- For lifting a full dirt basket out of a pool robot: 3 kg of wet leaves plus the 0.3 kg basket, so 33 N.
- Pivots: two 4 mm rivets on one axis through the basket's end walls, midway between its long walls and 9.5 mm below the top of its flange.
- Room: the walls are 186.8 mm apart at the pivots. Folded, the handle must lie inside the basket, where the long walls are 65 mm from the pivot axis, and it may fold to either side. It comes to lie on a rib, 3.6 mm wide, at the middle of each long wall; the rib's top is 4 mm below the pivot axis and reaches in to 61.3 mm from it.
- It swings through 180° and stands up for carrying.
- A hand, often wet, must fit under it.
- Pool water and sun, daily use in season.
- Number needed: 30,000 a year.

The handle is a bail that folds flat into the basket. It is moulded in glass-filled PP, which keeps a thin section stiff.

It is 185.2 mm wide, which leaves 0.8 mm at each wall, and reaches 63 mm from the pivots, 2 mm short of the long wall and 1.7 mm over the wall's rib, on which it lies level. A whole hand fits under it.

The rim of the bail is 3.4 mm thick and 8 mm high. On its own that would bend easily between the arms, so a 2.2 mm web runs along its inside and makes the grip 11 mm deep in the direction of the pull. With all 33 N at mid-span, the moment is 33 x 185 / 4 = 1,530 N mm and the stress about 26 MPa, which the filled PP carries.

The arms end in round eyes with 4.25 mm holes, so they swing on the rivets. The section is the same above and below its middle, so the mould parts there and the handle folds either way.

The part in CadQuery (millimetres):

```python
"""Handle."""

import cadquery as cq

HANDLE_HALF = 92.6
HANDLE_REACH = 63


def bail(inset, slope):
    half, reach = HANDLE_HALF - inset - slope, HANDLE_REACH - inset - slope
    return (
        cq.Sketch()
        .polygon([(-half, 20), (-half, -reach), (half, -reach), (half, 20), (-half, 20)])
        .vertices("<Y")
        .fillet(14 - inset)
        .reset()
    )


def lofted(inset, slope):
    """A bail 8 thick, its sides sloping away from the middle plane."""
    return (
        cq.Workplane("XY")
        .placeSketch(
            bail(inset, slope).moved(cq.Location((0, 0, -4))),
            bail(inset, 0),
            bail(inset, slope).moved(cq.Location((0, 0, 4))),
        )
        .loft(ruled=True)
    )


handle = lofted(0, 0.05).cut(lofted(3.4, -0.05))

# a web stiffens the grip
inner = [(HANDLE_HALF - 2.5, 21), (HANDLE_HALF - 2.5, -6), (HANDLE_HALF - 10, 11 - HANDLE_REACH)]
opening = (
    cq.Workplane("XY")
    .polyline(inner + [(-x, y) for x, y in reversed(inner)])
    .close()
    .extrude(2, both=True)
    .edges("|Z and <Y")
    .fillet(10)
)
web = cq.Workplane("XY").placeSketch(bail(2, 0)).extrude(1.1, both=True).cut(opening)
handle = handle.union(web)

# rounded ends
envelope = (
    cq.Workplane("XY")
    .box(200, 84, 8)
    .translate((0, -38, 0))
    .edges("|X and >Y")
    .fillet(3.9)
)
handle = handle.intersect(envelope)

handle = handle.cut(cq.Workplane("YZ").circle(4.25 / 2).extrude(100, both=True))

result = handle
```
